A brass tube, 2.1 mm outside, carries a toy helicopter's rotor and turns at up to 2,490 rpm in two like bearings, one above the other, 400,000 a year in all. Each sits in a frame plate 0.8 mm thick with a 3.8 mm round seat that opens at a seam, so the bearing goes in sideways, between two jaws 3.72 mm apart that grip it; taking the plate's underside as zero, the space above is free for 10 mm. At the lower plate a 4 mm gear hub turns with its top face at -1.0 mm and pushes upward with up to 0.4 N of lift, which the bearing must pass to the plate. At the upper plate a fixed ledge, with a 2.7 mm hole for the tube, has its top face at -1.0 mm.

The bearing has to guide the tube and take thrust, so it is a sleeve with a flange under the plate. The 0.8 mm flange fits the 1 mm between plate and gear hub, or ledge, with 0.1 mm to spare on each side. At 5.2 mm across it covers the whole 4 mm hub face and catches well behind the 3.8 mm seat.

The sleeve is 3.4 mm long in all and stands 1.7 mm above the plate, which gives the tube more length to bear on than the thin plate could. The bore is 2.18 mm: 0.08 mm of play keeps the gear mesh and still allows for moulding scatter. The jaws squeeze the sleeve by up to as much, so try on the first mouldings that the tube still turns freely in a seated bearing. A 0.15 mm chamfer at the flange leads the tube in.

Nylon runs on brass with a trace of grease. At π × 2.1 mm × 41.5 turns a second the surface moves at only 0.27 m/s. The mould parts at the flange, whose rim takes the gate, away from the bore.

The model, in build123d:

```python
"""Bush. z = 0 is the flange's lower face, 0.9 mm below the plate's underside; the sleeve points up."""

from build123d import *

close_play = 0.08
LOW = (Align.CENTER, Align.CENTER, Align.MIN)
bush_d, bush_l, flange_d, flange_t = 3.8, 3.4, 5.2, 0.8
tube_d = 2.1

with BuildPart() as bush:
    Cylinder(flange_d / 2, flange_t, align=LOW)
    chamfer(bush.edges().filter_by(GeomType.CIRCLE), 0.15)
    Cylinder(bush_d / 2, bush_l, align=LOW)
    Cylinder((tube_d + close_play) / 2, bush_l, align=LOW, mode=Mode.SUBTRACT)
    chamfer(bush.faces().sort_by(Axis.Z)[0].inner_wires().edges(), 0.15)

result = bush.part
```
